- Joins two pairs of rods that cross at right angles in an egg plotter's frame. Loosened, it slides on both pairs; one screwdriver action locks both.
- Datum: the table, under the crossing. X and Y are level.
- Lower pair: along X, at Y ±10, 11.5 mm up. Upper pair: along Y, at X ±10, 18.5 mm up. All rods are 6 mm h9 aluminium.
- Neighbours on the lower rods: faces at X -44.5 and +72. On the upper rods: Y -60 and +69. Leave at least 20 mm of travel each way.
- Height: between 1 and 40 mm above the table; an egg turns overhead.
- Locked, it holds against a knock of 10 N along either pair.
- Indoors; set by hand for each size of egg.
- 100 needed yearly.

One screw has to grip rods at two levels, so the block is split into a middle plate with a jaw below and a jaw above. Slits of 1.5 mm separate them. The lower jaw is also cut free along one side and the upper one along another; otherwise the side walls would take the screw's force and the rods would stay loose.

The M3 screw runs through the centre to a square nut in the belly. At 0.15 N m it pulls with about 0.15 / (0.2 x 0.003) = 250 N. If half of that reaches a rod, friction at 0.2 on both sides holds 50 N. A cone on each jaw thickens it round the screw and reaches into a hollow of the middle plate.

The bores are reamed to 6.1 mm to slide. At 35 mm square, the block keeps 27 mm of travel on its shortest side. It is printed solid in PETG, on its side, so that the slits stand upright.

The model, in CadQuery:

```python
"""Crossing block. Origin in the middle of the body's underside. Two jaws hinge on a middle plate, and the one screw draws both onto their rods."""

import cadquery as cq

ROD_PITCH = 20
LONG_Z, CROSS_Z = 11.5, 18.5
SLIDE_D = 6.1  # bores that slide on the rods
SLIT = 0.8
LEAD_IN = 0.5
M3_CLEAR = 3.4
WASHER_ROOM_D = 7.4
SQUARE_NUT_W = 8
BLOCK_W, BLOCK_H, BLOCK_Z, BLOCK_R = 35, 20.5, 6.5, 1.5
BLOCK_SLIT = 1.5
BLOCK_SINK = 4
BLOCK_MOUTH_D = 9
BELLY_W, BELLY_H = 32, 3.5  # stiffens the lower jaw, and holds the nut
JAW_BOSS_D, JAW_BOSS_H = 13.6, 3.5
LOWER_CUT, UPPER_CUT = 45, 15  # slopes of the cuts that free the jaws
NUT_PLAY = 0.3
SIDES = (-1, 1)


def bore(mouth, into, d, depth):
    """The cutter for a level through hole with a lead-in at both ends."""
    r = d / 2
    profile = [
        (0, 0),
        (0, r + LEAD_IN),
        (LEAD_IN, r),
        (depth - LEAD_IN, r),
        (depth, r + LEAD_IN),
        (depth, 0),
    ]
    plane = cq.Plane(origin=mouth, xDir=into, normal=(0, 0, 1))
    return cq.Workplane(plane).polyline(profile).close().revolve(360, (0, 0), (1, 0))


lower, upper = LONG_Z - BLOCK_Z, CROSS_Z - BLOCK_Z

block = (
    cq.Workplane("XY")
    .box(BLOCK_W, BLOCK_W, BLOCK_H, centered=(True, True, False))
    .edges("|Z or >Z")
    .fillet(BLOCK_R)
)
belly = cq.Workplane("YX").rect(BELLY_W, BELLY_W).extrude(BELLY_H, taper=45)
block = block.union(belly)

for side in SIDES:
    block = block.cut(bore((BLOCK_W / 2, side * ROD_PITCH / 2, lower), (-1, 0, 0), SLIDE_D, BLOCK_W))
    block = block.cut(bore((side * ROD_PITCH / 2, BLOCK_W / 2, upper), (0, -1, 0), SLIDE_D, BLOCK_W))

block = block.cut(cq.Workplane("XY", origin=(0, 0, lower)).box(BLOCK_W, ROD_PITCH, BLOCK_SLIT))
block = block.cut(cq.Workplane("XY", origin=(0, 0, upper)).box(ROD_PITCH, BLOCK_W, BLOCK_SLIT))

# The lower jaw is cut free at the back and the upper one on the left, so that no wall takes the screw's force from the rods
lower_cut = (
    cq.Workplane("XY")
    .box(BLOCK_W, ROD_PITCH, SLIT)
    .translate((0, ROD_PITCH / 2, 0))
    .rotate((0, 0, 0), (1, 0, 0), -LOWER_CUT)
    .translate((0, ROD_PITCH / 2, lower))
)
upper_cut = (
    cq.Workplane("XY")
    .box(ROD_PITCH, BLOCK_W, SLIT)
    .translate((-ROD_PITCH / 2, 0, 0))
    .rotate((0, 0, 0), (0, 1, 0), -UPPER_CUT)
    .translate((-ROD_PITCH / 2, 0, upper))
)
block = block.cut(lower_cut).cut(upper_cut)

# A cone on each jaw carries the screw's load, and reaches into a hollow of the middle plate
jaws = ((lower - BLOCK_SLIT / 2, 1), (upper + BLOCK_SLIT / 2, -1))
cones = [
    cq.Workplane(
        obj=cq.Solid.makeCone(
            JAW_BOSS_D / 2,
            JAW_BOSS_D / 2 - JAW_BOSS_H,
            JAW_BOSS_H,
            cq.Vector(0, 0, z),
            cq.Vector(0, 0, way),
        )
    )
    for z, way in jaws
]
for cone, (z, way) in zip(cones, jaws):
    block = block.cut(cone.translate((0, 0, way * BLOCK_SLIT)))
for cone in cones:
    block = block.union(cone)

block = (
    block.faces(">Z")
    .workplane(origin=(0, 0, BLOCK_H))
    .cboreHole(M3_CLEAR, WASHER_ROOM_D, BLOCK_SINK)
    .faces(">Z")
    .workplane(origin=(0, 0, BLOCK_H))
    .cskHole(M3_CLEAR, BLOCK_MOUTH_D, 90)
)
nut_room = (
    cq.Workplane("XY", origin=(0, 0, -BELLY_H))
    .box(SQUARE_NUT_W + NUT_PLAY, SQUARE_NUT_W + NUT_PLAY, BELLY_H, centered=(True, True, False))
)
result = block.cut(nut_room)
```
